Switches outside an air cylinder find its piston by a brittle ring magnet, 31 mm outside, 24 mm inside and 3 mm thick, which this piece keeps on the piston's rear face inside a 32.05 mm bore. A countersunk M6 bolt with a 13.44 mm head passes through its centre into the piston rod and clamps the piston too. At the end of each return stroke its rear face strikes a soft ring, 18.5 mm inside and 25 mm outside, with 0.3 J and about 2.5 kN at the peak; air then enters through the bore wall, from 0.9 mm behind that face to 1.1 mm ahead of it. Every millimetre here lengthens the cylinder, of which 4,000 are built a year.

The blow must reach the piston without crossing the magnet. I therefore turn a solid hub, 23.8 mm across and 4.6 mm thick, that fits inside the magnet and bears on the piston. A 1.4 mm flange behind keeps the magnet on. That leaves 3.2 mm for a 3 mm magnet, so it is held but never squeezed.

Aluminium 6061-T6 does not draw the field away from the switches as steel would.

The flange is 28 mm across, enough to overlap the magnet by 2 mm all round. It leaves a 2 mm gap to the bore just where the air comes in.

The countersink opens to 13.84 mm, which sinks the bolt's head 0.2 mm below the striking face. About 1 mm of straight hole remains under the cone.

The model, in CadQuery:

```python
"""Magnet holder. z = 0 is the face that meets the rear bumper."""

import cadquery as cq

BREAK = 0.3  # broken edges
M6_CLEAR = 6.6
MAGNET_ID = 24
HOLDER_D, HOLDER_T, HOLDER_FLANGE_T = 28, 4.6, 1.4
HOLDER_HUB_D = MAGNET_ID - 0.2  # backs the bumper, so that no blow passes through the magnet
PISTON_BOLT_HEAD = 13.44
PISTON_BOLT_SUNK = 0.2
HOLDER_CSK = PISTON_BOLT_HEAD + 2 * PISTON_BOLT_SUNK

flange = cq.Workplane("XY").circle(HOLDER_D / 2).extrude(HOLDER_FLANGE_T)
hub = cq.Workplane("XY").circle(HOLDER_HUB_D / 2).extrude(HOLDER_T)

holder = (
    flange.union(hub)
    .faces("<Z or >Z")
    .edges()
    .chamfer(BREAK)
    .faces("<Z")
    .workplane()
    .cskHole(M6_CLEAR, HOLDER_CSK, 90)
)

result = holder
```
